A palletizing robot stands on a welded pedestal, and this part joins the robot's cast base to the four legs. Measured from the vertical turning axis, the base is 786 mm square and has holes for M24 bolts at (±255, ±358) and (±358, ±255), plus 20 mm locating pins at (−307, ±307). The legs are 160 mm square tubes with 10 mm walls, centred at (±310, ±310) and closed at the foot, with 100 mm wide cross tubes between them. A key must reach the robot's screws from below; their 24 mm heads lie on a 135 mm radius. The arm tips the base with up to 57 kN m, the hall is wet and dusty, and 200 are needed a year.

All eight bolts land over the hollow legs, where nobody can hold a nut. The plate therefore carries the threads itself, through its full 24 mm. With the arm pointing away from it, the hardest-pulled bolt sees 57 kN m × 440 / 772,756 mm² = 32 kN, and passes it straight into a leg.

I cut the plate by laser from 25 mm S235, which welds easily. It is 815 mm square, so it stands 17.5 mm proud of the legs and leaves a ledge for the weld. Welding will pull it out of flat, so the top is faced to 24 mm afterwards. The M24 threads and the two reamed 20 mm pin holes are also made then, in their true places.

A 320 mm hole in the middle clears the screw heads, which reach out to 147 mm radius. The flat sides have 1 mm chamfers, so that paint holds on the edges.

The part in CadQuery (millimetres):

```python
"""Top plate."""

import cadquery as cq

PLATE_EDGE, PLATE_CORNER_R = 1, 3  # thick plate is chamfered all round on both sides
TOP_W = 815
TOP_T = 24
TOP_HATCH_D = 320
BOLT_AT, DOWEL_AT = (255, 358), 307

BASE_BOLTS = [(sx * a, sy * b) for a, b in (BOLT_AT, BOLT_AT[::-1]) for sx in (-1, 1) for sy in (-1, 1)]
BASE_DOWELS = [(-DOWEL_AT, side * DOWEL_AT) for side in (-1, 1)]

plate = (
    cq.Workplane("XY")
    .box(TOP_W, TOP_W, TOP_T, centered=(True, True, False))
    .edges("|Z")
    .fillet(PLATE_CORNER_R)
    .faces(">Z")
    .workplane(origin=(0, 0, TOP_T))
    .hole(TOP_HATCH_D)
    .faces("|Z")
    .edges()
    .chamfer(PLATE_EDGE)
)

plate = (
    plate.faces(">Z")
    .workplane(origin=(0, 0, TOP_T))
    .pushPoints(BASE_BOLTS)
    .hole(24)
    .faces(">Z")
    .workplane(origin=(0, 0, TOP_T))
    .pushPoints(BASE_DOWELS)
    .hole(20)
)

result = plate
```
